- Guides one edge of a drill's feed slide along its beam.
- Datum: x from the beam's left end, y outward from its middle, z up from the edge of the beam's steel channel, whose 10 mm wall has its outer face at y = 125.
- A bronze shoe on the slide runs in this part. It is 100 long, and fills y = 80 to 109.8 and z = 25.1 to 63.0. Its middle starts at x = 58.
- At x = 570 a guide housing takes over, and the shoe must pass without a step.
- A gripper's mounting bar stands at z = 80, from x = 170 to 460.
- The slide's running edge, from z = 33 to 58, reaches y = 100 inside the shoe and all along behind it. Below that edge the slide reaches y = 76.
- Load from the shoe: 41 kN down or 31 kN up.
- Grease must reach the shoe. Abrasive slurry is about.
- 80 a year.

The shoe presses both up and down, so it needs a closed groove with a lip on each side. I saw bright S355 flat bar, 45 × 80, to 570, and mill a groove 30 deep and 38.1 high into its inner face. S355 welds readily to the channel. Welding will pull it, so the groove is finish-milled on the welded beam, in line with the guide housing.

The upper lip is 16.9 thick, the lower 25, because the larger load acts downward. The wall behind the groove, 15 thick, is the weakest section. With 31 kN up, 22.5 from its middle and spread over the shoe's 100, it sees about 186 MPa of bending and 21 of tension.

The outer face is flush with the channel, and the inner one stays 4 clear of the slide's body. An M6 hole through the back wall at x = 58 takes a grease nipple, where the shoe stands with the slide fully in.

The model, in CadQuery:

```python
"""Far rail. The beam's left end lies at x = -370 here; y and z are the brief's."""

import cadquery as cq

BEAM_X = (-370, 633)
BEAM_HALF = 125
RAIL_W = 45
RAIL_H = 80
RAIL_LOW = 927
GROOVE_Z = 25
RAIL_JOINT = 200  # each rail ends at a guide housing; their groove is finished in line after welding
WEAR_W = 30
WEAR_H = 38
SHOE_L = 100
RUNNER_NOSE = -362
RUNNER_T = 25
RUNNER_Z = 985

GUIDE_Y = BEAM_HALF - RAIL_W
SHOE_X = RUNNER_NOSE + SHOE_L / 2
GROOVE_TOP = GROOVE_Z + WEAR_H + 0.1
start = BEAM_X[0]
end = RAIL_JOINT

section = [(0, 0), (RAIL_W, 0), (RAIL_W, RAIL_H), (0, RAIL_H), (0, GROOVE_TOP), (WEAR_W, GROOVE_TOP), (WEAR_W, GROOVE_Z), (0, GROOVE_Z)]
bar = (
    cq.Workplane("YZ", origin=(start, 0, 0))
    .polyline([(GUIDE_Y + y, z) for y, z in section])
    .close()
    .extrude(end - start)
)

# M6, for grease
nipple = (
    cq.Workplane("XZ", origin=(SHOE_X, BEAM_HALF, RUNNER_Z - RUNNER_T / 2 - RAIL_LOW))
    .circle(6 / 2)
    .extrude(RAIL_W - WEAR_W)
)

result = bar.cut(nipple)
```
